A pipette shows its volume on number wheels stacked on one shaft. Between each pair, this pinion has to move the slower wheel by one digit, a tenth of a turn, whenever the faster one carries, and hold it still the rest of the time.

It turns on a fixed 1.2 mm axle, 8.4 mm from the wheels' axis, in a gap of 2.8 mm between two drums. From the lower drum upward:

- 0 to 0.85 mm: the slower wheel's gear, 20 teeth, module 0.6, 20°, profile shift −0.3.
- 0.95 to 2.8 mm: two neighbouring teeth of the same pitch on the faster wheel.
- 1.9 to 2.8 mm: that wheel's plain disc, 12.78 mm across, notched between those two teeth.

It carries only the drag of the slower wheels; a separate lock takes the user's force. It lives in steam cycles at 121 °C, without regular oiling. Each pipette has three, so 180,000 a year.

Eight teeth do both jobs if every second one is shorter. A carry turns the pinion by two teeth, which moves the 20-tooth wheel by 2/20, one digit. In between, two long teeth lie against the plain disc and can't turn. The short tooth between them reaches under the disc.

The short teeth are therefore 1.7 mm high, 0.2 mm below the disc. The long ones are 2.7 mm, which leaves 0.1 mm in the gap between the drums.

A profile shift of +0.3 matches the wheels' −0.3, keeps the 8.4 mm centre distance and thickens the roots of so few teeth. The addendum is cut to 0.75 module. A full one would bring the tips down to 0.1 mm wide; now they are almost 0.4 mm.

The bore has 0.08 mm of play on the axle. PEEK runs dry on steel and withstands steam. Injection moulding suits 180,000 tiny gears a year, and with all teeth in one mould half, no parting line crosses them.

CAD program (FreeCAD, mm):

```python
"""Carry pinion."""

from math import acos, cos, pi, radians, sin, tan
import FreeCAD as App
import Part
from FreeCAD import Vector

PLAY = 0.1
DRUM_RISE = 1.85
DRUM_H = 2.8
WHEEL_H = 5.6
AXLE_D = 1.2
AXLE_PLAY = 0.08
CARRY_M = 0.6
PINION_TEETH = 8
CARRY_SHIFT = 0.3
CARRY_H = 0.95
THINNING = 0.08


def gear(module, count, first, z0, z1, teeth, shift=0, addendum=1, thinning=THINNING):
    """Involute teeth of 20 degrees, thinned for backlash; `teeth` picks some, counted from the angle `first`."""
    pressure, pitch = radians(20), module * count / 2
    base, tip, root = pitch * cos(pressure), pitch + (addendum + shift) * module, pitch - (1.25 - shift) * module

    def flank(r, side):
        lean = acos(min(1, base / r))
        half = (pi / 2 + 2 * shift * tan(pressure) - thinning) / count + tan(pressure) - pressure - tan(lean) + lean
        return Vector(r * cos(half), side * r * sin(half), z0)

    low = max(base, root - PLAY)
    middle = (low + tip) / 2
    foot_a = Vector(root - 0.3, flank(low, 1).y, z0)
    foot_b = Vector(root - 0.3, flank(low, -1).y, z0)
    outline = Part.Wire([
        Part.LineSegment(foot_a, flank(low, 1)).toShape(),
        Part.Arc(flank(low, 1), flank(middle, 1), flank(tip, 1)).toShape(),
        Part.LineSegment(flank(tip, 1), flank(tip, -1)).toShape(),
        Part.Arc(flank(tip, -1), flank(middle, -1), flank(low, -1)).toShape(),
        Part.LineSegment(flank(low, -1), foot_b).toShape(),
        Part.LineSegment(foot_b, foot_a).toShape(),
    ])
    tooth = Part.Face(outline).extrude(Vector(0, 0, z1 - z0))
    return [tooth.rotated(Vector(0, 0, 0), Vector(0, 0, 1), first + 360 * k / count) for k in teeth]


room = WHEEL_H - DRUM_H
root = CARRY_M * (PINION_TEETH / 2 - 1.25 + CARRY_SHIFT)

# The seam of the core lies inside a full-height tooth
core = Part.makeCylinder(root, room - PLAY).rotated(Vector(0, 0, 0), Vector(0, 0, 1), 360 / PINION_TEETH)
short_teeth = gear(CARRY_M, PINION_TEETH, 0, 0, room - DRUM_RISE + CARRY_H - 2 * PLAY,
                   range(0, PINION_TEETH, 2), shift=CARRY_SHIFT, addendum=0.75)
long_teeth = gear(CARRY_M, PINION_TEETH, 0, 0, room - PLAY,
                  range(1, PINION_TEETH, 2), shift=CARRY_SHIFT, addendum=0.75)
pinion = core.multiFuse(short_teeth + long_teeth).removeSplitter()
pinion = pinion.cut(Part.makeCylinder((AXLE_D + AXLE_PLAY) / 2, room))

result = pinion
Part.show(result)
```
